Three flat joints on a painting robot's base close a space that is kept under air pressure so that solvent vapour stays out. All three use the same seal, which makes 1,200 a year.

- Each opening is 138 mm square with 30 mm corner radii.
- Round it runs a step 1.2 mm deep and 4.3 mm wide, open toward the opening.
- The cover seats metal to metal outside the step, so the step's depth sets the squeeze.
- The screws stand outside the step.
- Pressure inside is up to 0.4 bar.
- Paint solvents reach the joint from outside.
- All three joints stand upright.
- Covers come off for service, and the seal should lie in place by itself while they go back on.

Solvent decides the material: FKM sheet, which resists the hydrocarbons in paint thinners better than common rubbers. Ketones and esters can swell it, so it is looked at whenever a cover comes off.

The sheet is 1.5 mm thick in a step of 1.2 mm, so a closed cover squeezes it by 0.3 mm, or 20%. The screws can't overdo that, because the cover lands on metal.

The frame is 4 mm wide. Its inside follows the 138 mm opening, and its outside is 146 mm square with 34 mm corners. That leaves 0.3 mm to the step's wall, where the squeezed rubber can spread; it can also move toward the opening. The step's wall centres the frame, and backs it against the pressure. It doesn't keep so limp a frame from falling out of an upright step, so a few dabs of grease must hold it there while the cover goes on. The grease is free of silicone, which would spoil the paint.

With the screws outside, the frame needs no holes. It is cut by a CNC knife, which needs no cutting die for 1,200 a year. It must not be cut by laser: burnt FKM gives off hydrogen fluoride, which is toxic.

CAD program (FreeCAD, mm):

```python
"""Side gasket."""

import FreeCAD as App
import Part
from FreeCAD import Vector

GASKET_T = 1.5
GASKET_W = 4
SIDE_COVER_R = 30
SIDE_WINDOW = 138


def oblong(length, width, radius, thickness):
    """A plate with rounded corners, centred on the Z axis."""
    box = Part.makeBox(length, width, thickness, Vector(-length / 2, -width / 2, 0))
    corners = [e for e in box.Edges if e.BoundBox.ZLength > thickness / 2]
    return box.makeFillet(radius, corners)


def gasket(length, width, radius):
    """A band of GASKET_W round an opening."""
    outside = oblong(length + 2 * GASKET_W, width + 2 * GASKET_W, radius + GASKET_W, GASKET_T)
    opening = oblong(length, width, radius, GASKET_T)
    return outside.cut(opening)


result = gasket(SIDE_WINDOW, SIDE_WINDOW, SIDE_COVER_R)
Part.show(result)
```
